A microplate rack is closed at each end by an upright wall that also carries a handle. Measure x from the open front, y inward from the outer face and z from mid-height, in mm.
- It slides from the front into a 0.6 thick channel, 298.8 high inside, with its rear wall at x = 139.4, and is welded to top, floor and rear.
- 3 mm pins locate it at x = 45, y = 7.5 in the floor, and at z = ±120, y = 7.5 in the rear wall.
- A shelf slides in later. Its top is at z = 0 and its 12 deep side flange lies on this wall from the front edge back.
- Plates up to 85.73 wide pass between this wall and the next, whose face is at y = 93.25.
- Two handle clips at x = 21 and 119, joined on at z = −7.5 and 13.5, pull outward with 100 N each.
- Bare hands may touch the front edge.
- −80 to 121 °C, wet. The two ends are opposite hands; 2,000 walls a year in all.

Two opposite hands would mean two parts, so I make the wall symmetrical about mid-height: turned over, it fits the other end. It is laser cut from 0.8 mm 304 stainless and folded on the press brake. Flanges 12 mm wide at top, foot and rear take the welds, and the pin holes sit in them.

The front edge is hemmed inward so that hands meet a rounded fold over most of its height. 304 needs an inside radius of one thickness, so the hem is a teardrop whose leg closes onto the wall. It is 3.2 mm thick overall and leaves 90 mm for the plates.

A shelf couldn't pass a full-length hem. I part it for 24.2 mm about the middle, which clears the 12 mm shelf flange whichever way up the wall is. In that gap the front edge is bare 0.8 mm sheet for 22.6 mm, and left square from the laser it could cut a hand. The top and foot flanges end at the front in the same bare sheet. So I have the flat blank brushed on both faces before it is folded, while the hem's ends can still be reached, until every cut edge is round to a radius of 0.2 mm or more. The program draws these edges square and gives the radius in a comment. The clips' pull is too much to leave to a thin panel alone, so the wall stays flat there and can be welded through to the shelf flange.

The part in build123d (millimetres):

```python
"""End wall. Its outer face is y = 0, and inward is -y here. Turned over about x, it fits the other end."""

from build123d import *

DEPTH = 140
HEIGHT = 300
T = 0.6
T_END = 0.8  # cut edges are drawn square; the flat blank's are brushed round, to a radius of 0.2 or more
FLANGE = 12  # weld flanges of dividers, end walls and shelves
CORNER, RELIEF = 1, 2  # radius on cut corners; a flange ends this far short of a bend across it
INSIDE = DEPTH - T
FIT = 0.3  # lets walls and shelves slide in; the electrodes close it at the welds
WALL_HEIGHT = HEIGHT - 2 * T - FIT
EDGE_HEIGHT = WALL_HEIGHT - 5  # a wall's hem, rear flange and rear edge stop short of the bends
HEM_R, HEM_FLAT, HEM_SET, HEM_LEG = T_END, 1, 12, 7.4  # a closed teardrop, not a flat hem
SPOT_D, SPOT_DENT = 3.5, 0.05
SPOT_IN = 7.5
SLOT_PLAY = 0.2
WALL_TABS = (-120, 120)
PIN_D, PIN_X = 3, 45
HEM_GAP = 2 * FLANGE + SLOT_PLAY  # the hem is parted for the shelf, whose flange rides on its lower half


def folded(t, *corners):
    """Section of sheet t thick, bent at the corners of its middle line."""
    with BuildSketch() as section:
        with BuildLine():
            FilletPolyline(*corners, radius=1.5 * t)
        trace(line_width=t)
    return section.sketch


def channel(t, front):
    """Upright wall with its back on y = 0, and a flange toward -y at top and foot."""
    with BuildPart() as wall:
        with BuildSketch(Plane.YZ.offset(front)):
            z = (WALL_HEIGHT - t) / 2
            add(folded(t, (-FLANGE, z), (-t / 2, z), (-t / 2, -z), (-FLANGE, -z)))
        extrude(amount=INSIDE - RELIEF - front)
        fillet(wall.edges().filter_by(Axis.Z).group_by(Axis.Y)[0], CORNER)
        with Locations((PIN_X, -SPOT_IN)):
            Hole(PIN_D / 2)
    return wall.part


with BuildPart() as wall:
    y, rear = -T_END / 2, INSIDE - T_END / 2
    with BuildSketch():  # rear flange, which closes the corner
        add(folded(T_END, (INSIDE - RELIEF, y), (rear, y), (rear, -FLANGE)))
    extrude(amount=EDGE_HEIGHT / 2, both=True)
    with BuildSketch(Plane.XY.offset(HEM_GAP / 2), Plane.XY.offset(-EDGE_HEIGHT / 2)):  # hem, folded inward
        r, fold = HEM_R + T_END / 2, HEM_R + T_END
        with BuildLine():
            Line((RELIEF, y), (fold, y))
            curl = CenterArc((fold, y - r), r, 90, 180)
            flat = PolarLine(curl @ 1, HEM_FLAT, 0)
            knee = JernArc(flat @ 1, flat % 1, r, HEM_SET)
            PolarLine(knee @ 1, HEM_LEG, HEM_SET)
        trace(line_width=T_END)
    extrude(amount=(EDGE_HEIGHT - HEM_GAP) / 2)
    fillet(wall.edges().filter_by(Axis.X).group_by(Axis.Y)[0], CORNER)
    add(channel(T_END, RELIEF))
    with Locations((RELIEF / 2, y)):  # the edge runs on between the hem's halves
        Box(RELIEF, T_END, HEM_GAP - 2 * T_END)
    with Locations(Plane.YZ.offset(INSIDE)), Locations([(-SPOT_IN, z) for z in WALL_TABS]):
        Hole(PIN_D / 2, T_END)
    with Locations(Plane.XZ), Locations((DEPTH / 2, SPOT_IN)):  # not cut: the dent that the shelf's middle weld leaves, placed for the wall turned over
        Hole(SPOT_D / 2, SPOT_DENT)

result = wall.part
```
